A spring balancer helps lift a robot's arm. Inside its tube, 210.1 mm in bore, two nested compression springs push on the part wanted here, which passes their force to a rod in tension: 3.6 kN at rest, 15.8 kN at full stroke.

The outer spring is 202 mm outside with 20 mm wire, the inner 154 mm with 16 mm wire. Both must stay centred. The rod is 40 mm thick, comes through the springs and has an M20 thread, 40 mm deep, in its end. A split PTFE-bronze guide ring, 25 mm wide and 2.5 mm thick, is to run on the greased bore.

Stroke is 317 mm at up to 0.57 m/s, several times a minute. Air must cross freely. On the side away from the springs only 38 mm is left to the tube's closed end, measured from the outer spring's seat. One per robot, 150 a year.

The springs try to push the piston off the rod's end, so an M20 screw from the far side holds it: 15.8 kN on 245 mm² is 64 MPa. The rod sits 20 mm deep in a 40.04 mm socket. A 14 mm floor lies between rod and screw, and the head sinks into a counterbore 21 mm deep, so nothing stands out toward the closed end.

The disc is 35 mm thick, which leaves 3 mm there, and 208 mm across, so iron never touches the bore. A groove 25.1 mm wide and 204.9 mm at its floor carries the guide ring.

Two steps centre the springs from inside: 160 mm, 8 mm high, for the outer; 120 mm, 12 mm high, for the inner, which rests on the first step.

At 0.57 m/s the disc moves about 20 litres of air a second. Four 16 mm holes pass it at some 25 m/s, with little drag. I turn it from cast iron bar, which machines easily.

The part in CadQuery (millimetres):

```python
"""Piston."""

import cadquery as cq

LEAD_IN = 0.5
SLIP = 0.04
PILOT_PLAY = 0.1
CLEARANCE = {3: 3.4, 4: 4.5, 5: 5.5, 6: 6.6, 8: 9, 10: 11, 12: 13.5, 16: 17.5, 20: 22}
COUNTERBORE = {5: 10, 6: 11, 8: 15, 10: 18, 12: 20, 16: 26, 20: 34}
CAN_D = 230
CAN_WALL = 10
CAN_BORE = CAN_D - 2 * CAN_WALL
BALANCER_ROD_D = 40
PISTON_D = CAN_BORE - 2
PISTON_THICK = 35
PISTON_SUNK = 21
GUIDE_RING, BREATHERS = (25, 2.5), (4, 80, 16)  # ISO 10766 wear band: width, thickness; holes through the piston: number, pitch circle, bore
OUTER_SEAT, INNER_SEAT = (160, 8), (120, 12)  # steps that centre the springs' end coils: diameter, height

PISTON_END = -OUTER_SEAT[1] - INNER_SEAT[1]
RING_GROOVE = (CAN_BORE - PILOT_PLAY - 2 * GUIDE_RING[1], (PISTON_THICK - GUIDE_RING[0]) / 2, (PISTON_THICK + GUIDE_RING[0]) / 2 + 0.1)

outer_seat = cq.Workplane("XY").circle(OUTER_SEAT[0] / 2).extrude(-OUTER_SEAT[1]).edges("<Z").chamfer(LEAD_IN)
inner_seat = (
    cq.Workplane("XY", origin=(0, 0, -OUTER_SEAT[1]))
    .circle(INNER_SEAT[0] / 2)
    .extrude(-INNER_SEAT[1])
    .edges("<Z")
    .chamfer(LEAD_IN)
)
groove = (
    cq.Workplane("XY", origin=(0, 0, RING_GROOVE[1]))
    .circle(RING_GROOVE[0])
    .circle(RING_GROOVE[0] / 2)
    .extrude(RING_GROOVE[2] - RING_GROOVE[1])
)

part = (
    cq.Workplane("XY")
    .circle(PISTON_D / 2)
    .extrude(PISTON_THICK)
    .edges("%CIRCLE")
    .chamfer(LEAD_IN)
    .union(outer_seat)
    .union(inner_seat)
)

# the bores for the balancer rod and its screw, with a lead-in on every edge that stands out
part = part.faces(">Z").workplane().cboreHole(CLEARANCE[20], COUNTERBORE[20], PISTON_SUNK)
part = part.faces("<Z").workplane().hole(BALANCER_ROD_D + SLIP, -PISTON_END)
innermost = cq.selectors.RadiusNthSelector(0)
part = part.edges(innermost).chamfer(LEAD_IN)
part = part.faces("<Z").edges(innermost).chamfer(LEAD_IN)
part = part.faces(">Z").edges(innermost).chamfer(LEAD_IN)

part = part.cut(groove)

result = (
    part.faces(">Z")
    .workplane()
    .polarArray(BREATHERS[1] / 2, 0, 360, BREATHERS[0])
    .hole(BREATHERS[2])
)
```
